This is the pressure body of a small air cylinder, 3,000 a year. Measure from the bore axis and mid-length. A piston seal for a 20 mm bore slides in it, greased, at up to 1.0 MPa. Two rod guides centre in that bore, with inner faces at ±16.5 mm and 20.8 mm flanges from ±20.7 to ±22.5 mm. Each rests outward on a DIN 472 21 x 1 ring, which passes on stop blows of 3.2 kN.

Either end bolts flat to a plate by M5 socket screws on a 25.5 mm square. A rail passes one lower corner at 45 degrees, 19.5 mm from the axis, so that screw is absent; a later version uses all four. On top, at ±16.5 mm, No. 10-32 UNF studs reach up to 4.8 mm in under 8 mm hexagons, and air must enter at the guides' inner faces. Room is 40 mm square by 60 mm long, and the body should weigh under 100 g.

The outline can be constant from end to end, and 3,000 a year carries a die, so I extrude 6063-T6 and machine the rest. Hollows in three sides save about 20 g.

The length is 51 mm, which leaves 2 mm of metal outside each ring groove. The groove is 22 mm in a 21 mm seat; over the ring's 304 degrees of contact 3.2 kN gives 112 MPa, about half of yield. Each seat runs down to the bore in a 30 degree slope, so seals slide in uncut. The piston seal also crosses a port drilling on its way in, so the drillings' edges in the bore, sharp in the model, must be deburred before honing. The bore is honed and hard anodised for wear; the coat closes it by about 0.025 mm, so it is honed that much over, to end at 20 H8.

All four screw holes are 5.5 mm, counterbored 9 x 7 mm from both ends. The rail corner is milled off afterwards at 19 mm from the axis, so the four-screw version only skips that cut. Ports are drilled 7.2 mm deep with a flat-bottomed drill, stopping 0.8 mm short of the bore, and a 1.5 mm hole carries the air through. A common 118 degree point is 1.2 mm long and would break into the bore.

The model, in CadQuery:

```python
"""Body. The bore along z, the ports toward +y. The collars are the two rod guides."""

import math
import cadquery as cq

BORE = 20.0  # H8, honed
STROKE = 25.0  # rated, +1/0
OVERTRAVEL = 0.4  # keeps the rated stroke at all tolerances
TRAVEL = STROKE + OVERTRAVEL
BREAK = 0.2  # chamfer of small edges
LEAD = 0.3  # chamfer at seats and mouths
SEAL_LEAD_ANGLE = 30  # of the edges that a seal passes
UNF_D = 4.83
UNF_DRILL = 4.05
UNF_MOUTH = 5.2
PORT_THREAD = 6.0
PORT_DEPTH = 7.2
PORT_DRILLING = 1.5
COLLAR_THICK = 6.0
COLLAR_FLOAT = 0.25  # between its flange and the sloping step, so that the snap ring always goes in; the air seats it on the ring
FLANGE_D = 20.8  # clear of its seat, so that the spigot alone centres the collar
FLANGE_THICK = 1.8
SEAT_D = 21.0
RING_GROOVE_D = 22.0
RING_GROOVE = 1.1
RING_AT = 2.0  # below the end face
RING_THICK = 1.0
PISTON_THICK = 7.6
BODY_WIDTH = 36.0
CORNER_CIRCLE = 47.0
LOBE_R = 1.5
COLLAR_AT = RING_AT + RING_THICK
END_DEPTH = COLLAR_AT + COLLAR_THICK
BODY_LENGTH = 2 * END_DEPTH + PISTON_THICK + TRAVEL
SEAT_DEPTH = COLLAR_AT + FLANGE_THICK + COLLAR_FLOAT - (SEAT_D - FLANGE_D) / 2 / math.tan(math.radians(SEAL_LEAD_ANGLE))
HOLLOW_DEPTH = 3.0
HOLLOW_FLOOR = 12.0
HOLLOW_MOUTH = 20.0
HOLLOW_R = 3.0
BAND_WIDTH = 10.0
VALLEY_DEPTH = 2.0
VALLEY_FLOOR = (5.5, 7.0)  # from the middle of the band
VALLEY_MOUTH = 9.0
VALLEY_R = 0.5
BOLT_SQUARE = 25.5  # for M5 or No. 10 socket screws
BOLT_HOLE = 5.5
COUNTERBORE_D = 9.0
COUNTERBORE_DEPTH = 7.0
CORNER_FLAT = 19.0  # from the axis to the milled-off corner
CORNER_FLAT_ANGLE = -45
PORT_AT = 9.0  # from each end
END = BODY_LENGTH / 2
PORT_Y = END - PORT_AT


def seal_slope(radial):
    """The length of a seal's lead-in that rises by so much."""
    return radial / math.tan(math.radians(SEAL_LEAD_ANGLE))


def corners(part, points):
    """The upright edges at these points and at their mirror images."""
    return part.edges("|Z").filter(
        lambda e: any(math.dist((abs(e.Center().x), abs(e.Center().y)), p) < 1e-4 for p in points)
    )


def extrusion():
    """The extruded outline: four lobes, three hollow sides, and the port band between two valleys."""
    half = BODY_WIDTH / 2
    lobe = (half, math.sqrt((CORNER_CIRCLE / 2) ** 2 - half ** 2))
    mouth, floor = (half, HOLLOW_MOUTH / 2), (half - HOLLOW_DEPTH, HOLLOW_FLOOR / 2)
    valley = [(BAND_WIDTH / 2, half), *((x, half - VALLEY_DEPTH) for x in VALLEY_FLOOR), (VALLEY_MOUTH, half)]
    part = cq.Workplane("XY").rect(BODY_WIDTH, BODY_WIDTH).extrude(END, both=True)
    part = part.intersect(cq.Workplane("XY").circle(CORNER_CIRCLE / 2).extrude(END, both=True))
    hollow = (
        cq.Workplane("XY")
        .polyline([mouth, floor, (floor[0], -floor[1]), (mouth[0], -mouth[1])])
        .close()
        .extrude(END, both=True)
    )
    for angle in (180, 270, 360):
        part = part.cut(hollow.rotate((0, 0, 0), (0, 0, 1), angle))
    for side in (1, -1):
        part = part.cut(cq.Workplane("XY").polyline([(side * x, y) for x, y in valley]).close().extrude(END, both=True))
    part = corners(part, [lobe, lobe[::-1]]).fillet(LOBE_R)
    part = corners(part, [mouth, floor, mouth[::-1], floor[::-1]]).fillet(HOLLOW_R)
    return corners(part, valley).fillet(VALLEY_R)


seat, groove, bore = SEAT_D / 2, RING_GROOVE_D / 2, BORE / 2
body = extrusion()

# Bore, with a collar seat, a ring groove and a sloping step at each end
mouth = [(seat + LEAD, 0), (seat, seal_slope(LEAD)), (seat, RING_AT), (groove, RING_AT), (groove, RING_AT + RING_GROOVE),
         (seat, RING_AT + RING_GROOVE), (seat, SEAT_DEPTH), (bore, SEAT_DEPTH + seal_slope(seat - bore))]
body = body.cut(
    cq.Workplane("XZ")
    .polyline([(0, END), *[(r, END - depth) for r, depth in mouth], *[(r, depth - END) for r, depth in mouth[::-1]], (0, -END)])
    .close()
    .revolve(360, (0, 0, 0), (0, 1, 0))
)

# Mounting holes, counterbored from both ends
for end in (">Z", "<Z"):
    body = (
        body.faces(end)
        .workplane(origin=(0, 0, 0))
        .rarray(BOLT_SQUARE, BOLT_SQUARE, 2, 2)
        .cboreHole(BOLT_HOLE, COUNTERBORE_D, COUNTERBORE_DEPTH, depth=END)
    )
body = (
    body.edges("%CIRCLE")
    .filter(lambda e: abs(e.radius() - COUNTERBORE_D / 2) < 1e-4 and abs(abs(e.Center().z) - END) < 1e-4)
    .chamfer(BREAK)
)

# Ports, No. 10-32 UNF, each with a drilling that enters the bore at a collar's inner face
ports = [(-PORT_Y, 0), (PORT_Y, 0)]
body = (
    body.copyWorkplane(cq.Workplane("ZX", origin=(0, BODY_WIDTH / 2, 0)))
    .pushPoints(ports)
    .cskHole(UNF_D, UNF_MOUTH, 90, depth=PORT_THREAD)
    .pushPoints(ports)
    .hole(UNF_DRILL, depth=PORT_DEPTH)
    .pushPoints(ports)
    .hole(PORT_DRILLING, depth=BODY_WIDTH / 2)
)

# One lower corner is milled off, through its mounting hole, so three holes take screws
body = body.cut(
    cq.Workplane("XY")
    .box(BODY_WIDTH, BODY_WIDTH, BODY_LENGTH, centered=(False, True, True))
    .translate((CORNER_FLAT, 0, 0))
    .rotate((0, 0, 0), (0, 0, 1), CORNER_FLAT_ANGLE)
)

result = body
```
